A robot's wrist block has a drive shaft along its middle with a bevel gear on its inner end, and the shaft's bearing must sit close to that gear. Distances run outward from the gears' crossing point. The bearing is 62 mm across and 23.8 wide, and starts at 72. The nearest place to fix anything is a milled face at 150, inside a 164 bore, with eight M6 threads on a 146 circle. Inward of that face the cavity is at least 115 wide. A reducer begins at 168. At peak the gear loads the bearing with up to 9 kN across the shaft. Grease has to flow from the cavity to the reducer. Thirty are needed a year.

The bearing sits well inside the face that can hold it, so the cup is a tube with a flange at its outer end. I turn it from 6061-T6 bar in one piece, which keeps pilot and seat in line and adds little weight to the wrist.

The flange is 10 thick and 163.96 across, so it centres in the 164 bore. Its front is at 160. The M6 heads end at 166, 2 short of the reducer.

The tube is 84 outside, with a 62 seat from 72 to 95.8. Behind that the bore narrows to 52, and this shoulder stops the bearing. The load acts 66 from the flange, which gives 9,000 x 66 / 49,600 = 12 MPa at the root and a sag of about 0.02 mm, so the gears keep their mesh.

Four 12 mm holes through the flange, outside the tube, let the grease pass.

The model, in CadQuery:

```python
"""Bearing cup."""

import cadquery as cq

EASY = 0.04
CLEAR = {3: 3.4, 4: 4.5, 5: 5.5, 6: 6.6, 8: 9, 10: 11, 12: 13.5, 16: 17.5, 20: 22}

BEARINGS = {  # bore, outside, width, grams, name
    "6003": (17, 35, 10, 40, "ball bearing 6003-2RS"),
    "6004": (20, 42, 12, 70, "ball bearing 6004-2RS"),
    "6007": (35, 62, 14, 155, "ball bearing 6007-2RS"),
    "6010": (50, 80, 16, 260, "ball bearing 6010-2RS"),
    "6011": (55, 90, 18, 390, "ball bearing 6011, open"),
    "6014": (70, 110, 20, 600, "ball bearing 6014-2RS"),
    "61852": (260, 320, 28, 4800, "ball bearing 61852, sealed"),
    "32014": (70, 110, 25, 840, "taper roller bearing 32014 X"),
    "32006": (30, 55, 17, 170, "taper roller bearing 32006 X"),
    "3206": (30, 62, 23.8, 290, "double-row angular contact ball bearing 3206"),
    "22208": (40, 80, 28, 570, "sealed spherical roller bearing BS2-2208-2RS"),
}
KNUCKLE_SEAT = 72
CUP_X, CUP_D, CUP_T, CUP_PCD = 150, 164, 10, 146  # the cup has a pilot and screws of its own, and stands clear of the reducer
CUP_SEAT, CUP_BEARING_W = BEARINGS["3206"][1:3]

end = CUP_X + CUP_T
edge = 0.5
body_r = (CUP_SEAT + 22) / 2
flange_r = (CUP_D - EASY) / 2
seat_r = CUP_SEAT / 2
bore_r = (CUP_SEAT - 10) / 2
shoulder = KNUCKLE_SEAT + CUP_BEARING_W

# carries the twist shaft close to its mitre gear
cup = (
    cq.Workplane("XZ")
    .polyline([
        # outside, with a lead-in on each edge that stands out
        (body_r - edge, KNUCKLE_SEAT),
        (body_r, KNUCKLE_SEAT + edge),
        (body_r, CUP_X),
        (flange_r - edge, CUP_X),
        (flange_r, CUP_X + edge),
        (flange_r, end - edge),
        (flange_r - edge, end),
        # inside
        (bore_r + edge, end),
        (bore_r, end - edge),
        (bore_r, shoulder + edge),
        (bore_r + edge, shoulder),
        (seat_r, shoulder),
        (seat_r, KNUCKLE_SEAT + edge),
        (seat_r + edge, KNUCKLE_SEAT),
    ])
    .close()
    .revolve(360, (0, 0), (0, 1))
)
cup = (
    cup.faces(">Z").workplane(origin=(0, 0, end))
    .polarArray(CUP_PCD / 2, 0, 360, 8)
    .hole(CLEAR[6], CUP_T)
)
cup = (
    cup.faces(">Z").workplane(origin=(0, 0, end))
    .polarArray(104 / 2, 0, 360, 4)
    .hole(12, CUP_T)  # the knuckle's grease passes to the reducer
)

result = cup
```
